Two of these pieces close round a 48 mm steel rope inside a magnetic inspection head and keep loose wires away from its magnets. Measured from the rope's axis and the head's middle, magnet cages and sensor trays begin at radius 30.2 mm, and the steel yoke's end faces lie at ±60 mm, with an outer radius of 47 mm and M3 threads at radius 44 mm, 8° from the parting plane at each side. Two M6 countersunk screws, with heads 13.4 mm across, must pass in radially at mid-arc, ±17.5 mm from the middle, to hold the head. Whatever stands 2.3 mm proud of the rope has to pass freely; the head works outdoors at up to 1 m/s, and 120 pieces a year are needed.

It must be non-magnetic, slippery and indifferent to water and grease, which points to acetal. I turn a complete spool from hollow rod and slit it, so one turning gives a matching pair; each half ends 0.25 mm short of the parting plane.

The bore radius is 28 mm, which leaves 4 mm round the rope where 2.3 mm has to pass. The wall is 2 mm, up to radius 30, just inside the magnet cages. At both ends the bore flares by 3 mm, so a broken wire is led in and doesn't catch on an edge there.

Flanges 4 mm thick reach out to radius 47. They cover the yoke's ends, shut the magnets in and take the M3 screws through plain holes. Two 14 mm holes through the wall let the M6 heads and their key pass, so the head can be removed with the liner in place. Left open and square, a hole would let a broken wire that the flare has bent in spring into it and hook on the far edge. So each is countersunk at 90° on the rope's side, 0.8 mm deep; 1 mm would leave less than 0.2 mm of wall at the hole's sides, where the wall curves toward the tool. A wire that springs in deeper would still hook, so each hole also needs an acetal plug, a piece of its own that I ask of the head's designer. It is 13.8 mm across and 11.8 mm long, stands on the screw's head at radius 40 and ends 0.2 mm short of the bore. The plug's rim there gets the same 0.8 mm chamfer, or a wire would hook on that instead, and so does its outer rim, to clear the yoke's bore, which curves in beside the screw's head. An O-ring in a groove of the plug, 14.6 mm across when fitted, springs out behind the wall and holds it. An M2 thread in the plug's face, too narrow for an outer wire of such a rope, takes a screw to draw it out when the head has to come off. Until all its plugs are in, the head stays off the rope.

The part in build123d (millimetres):

```python
"""Liner half. Guards the magnets from the rope; its flanges shut them in."""

import math
from build123d import *

SPLIT = 0.25  # each half stands this far off the parting plane
YOKE_R = 47
YOKE_BORE_R = 40
YOKE_Z = 60
LINER_R, LINER_FLANGE, LINER_FLARE = (28, 30), 4, 3  # 4 mm round the rope, where 2.3 mm has to pass
LINER_SCREW_R, LINER_SCREW_ANGLES = 44, (8, 172)  # a key reaches the screws at the parting face
MOUNT_Z = 17.5
MOUNT_WAY_D = 14
MOUNT_WAY_SINK = 0.8  # countersink on the rope's side, so that no wire hooks there; leaves 0.37 mm of wall at the hole's sides
CLEARANCE = {3: 3.4, 4: 4.5, 5: 5.5, 6: 6.6}


def polar(radius, angle, about=(0, 0)):
    return about[0] + radius * math.cos(math.radians(angle)), about[1] + radius * math.sin(math.radians(angle))


def facing(point, direction):
    """A place at point whose z looks along direction."""
    return Plane(point, z_dir=direction).location


def turned(*profile):
    """A solid of revolution about z from its (radius, z) outline."""
    with BuildPart(mode=Mode.PRIVATE) as piece:
        with BuildSketch(Plane.XZ):
            Polygon(*profile, align=None)
        revolve(axis=Axis.Z)
    return piece.part


LINER_SCREWS = [polar(LINER_SCREW_R, angle) for angle in LINER_SCREW_ANGLES]
YOKE_MOUNTS, LINER_WAYS = [[facing((0, r, z), (0, -1, 0)) for z in (-MOUNT_Z, MOUNT_Z)] for r in (YOKE_BORE_R, LINER_R[0])]


def liner_spool():
    end = YOKE_Z + LINER_FLANGE
    half = [(LINER_R[1], YOKE_Z), (YOKE_R, YOKE_Z), (YOKE_R, end), (LINER_R[0] + LINER_FLARE, end), (LINER_R[0], end - LINER_FLARE)]
    return turned(*half, *[(r, -z) for r, z in reversed(half)])


with BuildPart() as liner:
    add(liner_spool())
    split(bisect_by=Plane.XZ.offset(-SPLIT), keep=Keep.BOTTOM)
    with Locations(*LINER_SCREWS):
        Hole(CLEARANCE[3] / 2)
    with Locations(*[place * Pos(0, 0, 2) for place in LINER_WAYS]):  # the cone runs on past the curved bore
        CounterSinkHole(MOUNT_WAY_D / 2, MOUNT_WAY_D / 2 + MOUNT_WAY_SINK + 2, counter_sink_angle=90)

result = liner.part
```
